- The cap a child presses for music, one of eight on a toy robot's chest.
- Datum: floor under the toy's centre; x to its left, y to its back, z up, in mm.
- Chest panel: back face at y = -26.2. Opening corners (x, z): (-6.7, 65), (-23.9, 65), (-21.4, 57.2), (-6.7, 54.9), (-7.5, 60), radii 1.5, with a 0.2 chamfer at the back. It narrows forward by 0.5 degrees a side. The next opening is about 1.6 away.
- The chest surface passes (-14.6, 60.4) near y = -33.5 and leans back about 13 degrees.
- Rubber dome at (-14.6, 60.4): tip 3.4 across at y = -25.4, base 5.4 at -24.1. It makes contact after 0.65.
- Rubber mat from y = -24.1, circuit board from -23.3. The mat has 1.7 holes at (-7.9, 60) and (-21.3, 58.4).
- A thumb presses with 50 N.
- 100,000 a year.

The cap must slide freely, close its contact wherever it is pressed, and pass 50 N to the board without crushing the dome. I mould it in ABS as a hollow cap with 1.15 mm side walls and 0.15 mm play to the opening. Its top stands 1.4 mm proud and lies parallel to the chest.

A flange, 1 mm thick and 0.4 mm wider than the opening, keeps it behind the panel. An inner rib carries a 1.8 mm plunger, which holds the dome 0.2 mm down at rest, so nothing rattles. Round the plunger the rib is hollowed to clear the dome.

Two 1.6 mm feet pass through the mat's holes and stop on the board after 1 mm. Together they take 50 / 4.02 = 12 MPa. But a thumb right over one foot puts nearly all of the 50 N on it: 50 / 2.01 = 25 MPa. Feet of 1.2 mm would take 50 / 1.13 = 44 MPa there, about where ABS yields. In the mat's 1.7 mm holes my feet would have only 0.05 mm all round, less than the key's play, and would rub. So I ask the mat's designer to open both holes to 2.1 mm, which leaves 0.25 mm. The dome lies midway between them, so a press at one end still moves it 0.5 mm. With the 0.2 mm at rest that makes 0.7, just past the contact point.

CAD program (CadQuery, mm):

```python
"""Music key. A hollow cap whose top lies parallel to the chest."""

import math
import cadquery as cq

DRAFT = 1
RIB_DRAFT = 0.5
BODY_HALF = 37.5
WAIST_HALF = 34.3
BODY_FRONT = [
    (1.5, 35.6, 11.5, 2.6, 13),
    (5, 37.1, 19.2, 3, 14),
    (10.5, BODY_HALF, 25.9, 3.2, 15),
    (18, BODY_HALF, 31, 3.4, 15),
    (26.5, BODY_HALF, 34, 3.8, 15),
    (35.5, BODY_HALF, 35.4, 5, 13),
    (44.5, 37.2, 35.7, 6.4, 9.5),
    (53.5, 36.1, 34.8, 5.8, 6),
    (62.5, 34.5, 32.9, 3.6, 4.2),
    (72.5, WAIST_HALF, 30.2, 2.4, 3.8),
]
COLLAR_H = 1
KEYS = {"Smile key": [(6.7, 65), (23.9, 65), (21.4, 57.2), (6.7, 54.9), (7.5, 60)]}
KEY_TWINS = {"Music key": "Smile key"}
KEY_CENTRES = {"Smile key": (14.6, 60.4)}
KEY_FEET = {"Smile key": [(7.9, 60), (21.3, 58.4)]}
KEY_CORNER, KEY_PLAY, KEY_PROUD, KEY_WALL = 1.5, 0.15, 1.4, 1.15
KEY_Y, KEY_FLANGE, KEY_FLANGE_T, KEY_TRAVEL, PLUNGER, KEY_FOOT, KEY_FOOT_L = -26.2, 0.4, 1, 1, 1.8, 1.6, 0.9  # one foot alone takes 50 N with 25 MPa; the mat's holes are to be 2.1
MAT_T = 0.8
DOME_D = 5.4
DOME_TOP = 3.4
DOME_PRELOAD = 0.2
KEY_BOARD_Y = KEY_Y + KEY_FLANGE_T + KEY_FOOT_L + KEY_TRAVEL
MAT_Y = KEY_BOARD_Y - MAT_T


def slope(length, angle=DRAFT):
    return abs(length) * math.tan(math.radians(angle))


def flipped(points):
    return [(-x, z) for x, z in reversed(points)]


def outline(y, points, radius=0, grow=0):
    """A polygon with rounded corners, grown all round."""
    corners = [cq.Vector(*p) for p in points]
    if sum(a.cross(b).z for a, b in zip(corners, corners[1:] + corners[:1])) < 0:
        corners = corners[::-1]
    bends = []
    for k, corner in enumerate(corners):
        a = (corner - corners[k - 1]).normalized()
        b = (corners[(k + 1) % len(corners)] - corner).normalized()
        turn = math.atan2(a.cross(b).z, a.dot(b))
        out = cq.Vector((a + b).y, -(a + b).x).normalized()
        corner = corner + out * (grow / math.cos(turn / 2))
        if radius:
            r = max(radius + math.copysign(1, turn) * grow, 0.2)
            reach = r * math.tan(abs(turn) / 2)
            middle = corner - out * (math.copysign(r, turn) * (1 / math.cos(turn / 2) - 1))
            bends.append((corner - a * reach, middle, corner + b * reach))
        else:
            bends.append((corner,))
    start = bends[-1][-1]
    wire = cq.Workplane("XZ", origin=(0, y, 0)).moveTo(start.x, start.y)
    for bend in bends:
        wire = wire.lineTo(bend[0].x, bend[0].y)
        if len(bend) > 1:
            wire = wire.threePointArc((bend[1].x, bend[1].y), (bend[2].x, bend[2].y))
    return wire.close().val()


def tapered(y, points, length, radius=0, grow=0, draft=DRAFT):
    """An outline drawn toward the face; it shrinks by the draft as it goes."""
    ends = [outline(y, points, radius, grow), outline(y - length, points, radius, grow - slope(length, draft))]
    return cq.Workplane(obj=cq.Solid.makeLoft(ends, True))


def oblong(u0, u1, v0, v1):
    return [(u0, v0), (u1, v0), (u1, v1), (u0, v1)]


def post(y, place, d, length, draft=RIB_DRAFT):
    """A round boss or hole, d across at y; a negative draft widens it as it goes."""
    x, z = place
    cone = cq.Solid.makeCone(d / 2, d / 2 - slope(length, 1) * math.tan(math.radians(draft)) / math.tan(math.radians(1)), length, cq.Vector(x, y, z), cq.Vector(0, -1, 0))
    return cq.Workplane(obj=cone)


def body_loft(grow=0):
    """The wall of the front half, a little too tall and deep."""
    rows, wires, past = BODY_FRONT, [], 3
    for k, (z, half, deep, crown, n) in enumerate(rows):
        before, after = rows[max(k - 1, 0)], rows[min(k + 1, len(rows) - 1)]
        lean = math.atan2(after[2] - before[2], after[0] - before[0])
        z, half, deep = z - grow * math.sin(lean), half + grow, deep + grow * math.cos(lean)
        points = []
        for i in range(49):
            c, s = math.cos(math.pi * i / 48), abs(math.sin(math.pi * i / 48))
            r = (abs(c) ** n + s**n) ** (-1 / n)
            y = (deep + past - crown * (r * c) ** 2) * r * s - past
            points.append(cq.Vector((half - math.tan(math.radians(DRAFT)) * y) * r * c, -y, z))
        curve = cq.Edge.makeSpline(points, parameters=list(range(49)))
        wires.append(cq.Wire.assembleEdges([curve, cq.Edge.makeLine(points[-1], points[0])]))
    return cq.Solid.makeLoft(wires)


def on_chest(x, z, grow):
    """The point of the front wall at that width and height, with its normal."""
    body = body_loft(grow)
    line = cq.Edge.makeLine(cq.Vector(x, -50, z), cq.Vector(x, 0, z))
    hit = min(line.intersect(body).Vertices(), key=lambda v: v.Y)
    wall = min(body.Faces(), key=lambda f: f.distance(hit))
    return hit.Center(), wall.normalAt(hit.Center())


def beyond(plane, offset=0):
    """All that lies outside a plane."""
    return cq.Workplane(plane).workplane(offset=offset).rect(100, 100).extrude(30)


DOME_Y = KEY_Y + KEY_FLANGE_T - DOME_PRELOAD
DOME_LEAN = math.degrees(math.atan((DOME_D - DOME_TOP) / 2 / (MAT_Y - DOME_Y)))
name = "Music key"

twin = KEY_TWINS[name]
points, r = flipped(KEYS[twin]), KEY_CORNER
x, z = -KEY_CENTRES[twin][0], KEY_CENTRES[twin][1]
spot, out = on_chest(x, z, COLLAR_H)
top = cq.Plane(origin=spot + cq.Vector(0, -KEY_PROUD, 0), normal=out if out.y < 0 else out * -1)
back = KEY_Y + KEY_FLANGE_T

key = tapered(KEY_Y, points, 15, r, -KEY_PLAY, RIB_DRAFT).cut(beyond(top))
key = key.faces("<Y").edges().chamfer(0.4)
key = key.union(tapered(back, points, KEY_FLANGE_T, r, KEY_FLANGE, 0))

hollow = (
    tapered(back, points, 16, r, -KEY_PLAY - KEY_WALL, RIB_DRAFT)
    .cut(beyond(top, -KEY_WALL - 0.3))
    .cut(tapered(back, oblong(x - 0.55, x + 0.55, z - 9, z + 9), 16, draft=-RIB_DRAFT))  # a rib carries the plunger
    .union(post(back, (x, z), DOME_D + 0.1, KEY_TRAVEL, DOME_LEAN))  # clears the dome
    .cut(post(back, (x, z), PLUNGER, 16, -RIB_DRAFT))
)
feet = (
    cq.Workplane("XZ", origin=(0, back - 0.3, 0))
    .pushPoints(flipped(KEY_FEET[twin]))
    .circle(KEY_FOOT / 2)
    .extrude(-KEY_FOOT_L - 0.3)
)

result = key.cut(hollow).union(feet)
```
